- Backs up a door stop behind a thin steel wall, which would tear or buckle round the screws alone.
- Datum: x from the case's middle, z from the bench, y from the wall's rear face.
- Two M4 screws come through from the front at x 121, z 48 and 73, and reach 4.5 behind the wall. They hold the stop's foot, which is pulled forward with 550 N at x 111 and pries on its outer edge at x 126.7. So together they pull with 550 N × 15.7 / 5.7 = 1515 N, and the foot pushes the wall back with 965 N, spread over z 38 to 83.
- One M3 screw for a small plastic part: x 120.5, z 97, reaching 2.5.
- The wall is well supported from the front only near its lower and upper edges, so the pull should end there.
- Room behind the wall: x 97 to 126.7, z 12.2 to 121.8, with bend radii of 1 at the edges. From 4.85 behind the wall, two nuts 6.3 across stand in it: one reaches in to x 125.2 at z 80, the other lies on the lower flange, out to x 103.2 and up to z 13.7. From 6.5 behind the wall, their M3 screws stick out of them, the one in to x 123, the other up to z 16.
- Inside a case, damp at times. 600 a year.

The pull has to travel from mid-height to the wall's two edges, so this is a beam that also serves as the nut for all three screws. Bright flat bar, 20 by 5, only needs sawing, drilling and tapping. Zinc plating covers the damp.

It is 107 mm long and ends 1.3 mm short of the flanges, clear of their bends. Suppose it carries the net 550 N from end to end. The upper end then takes 242 N, which gives 242 N × 47.5 mm = 11.5 N m at the upper M4 hole. The stop's foot also presses the wall back on the bar: 217 of its 965 N lie above that hole, 5 mm from it on average, and add 1.1 N m. On the 16 by 5 mm left beside the hole, 12.6 N m make 189 MPa, under the 235 MPa yield.

The 5 mm thickness also gives the M4 screws their full 4.5 mm of thread.

CAD program (build123d, mm):

```python
"""Stop bar. The nut plate of the door stop, behind the thin steel wall. It carries the stop's pull to the wall's lower and upper edges, which are supported from the front"""

from build123d import *

AFT = (0, 1, 0)
STOP_SCREWS = [(121, z) for z in (48, 73)]
STOP_BAR, STOP_BAR_X, STOP_BAR_Z = (20, 5), 115, (13.5, 120.5)
SOCKET_SCREW = (120.5, 97)
STANDING = (Align.CENTER, Align.CENTER, Align.MIN)
CUT = Mode.SUBTRACT


def on(point, way):
    return Location(Plane(origin=point, z_dir=way))


def block(x0, x1, y0, y1, z0, z1, mode=Mode.ADD):
    with Locations(((x0 + x1) / 2, (y0 + y1) / 2, (z0 + z1) / 2)):
        Box(abs(x1 - x0), abs(y1 - y0), abs(z1 - z0), mode=mode)


def rounds(points, way, d, length, mode=Mode.ADD):
    with Locations(*[on(p, way) for p in points]):
        Cylinder(d / 2, length, align=STANDING, mode=mode)


def holes(points, way, d, depth):
    rounds(points, way, d, depth, CUT)


STOP_BAR_TAPS = [(*SOCKET_SCREW, 3)] + [(x, z, 4) for x, z in STOP_SCREWS]

w, t = STOP_BAR
with BuildPart() as part:
    block(STOP_BAR_X - w / 2, STOP_BAR_X + w / 2, 0, t, *STOP_BAR_Z)
    for x, z, d in STOP_BAR_TAPS:
        holes([(x, 0, z)], AFT, d, t)

result = part.part
```
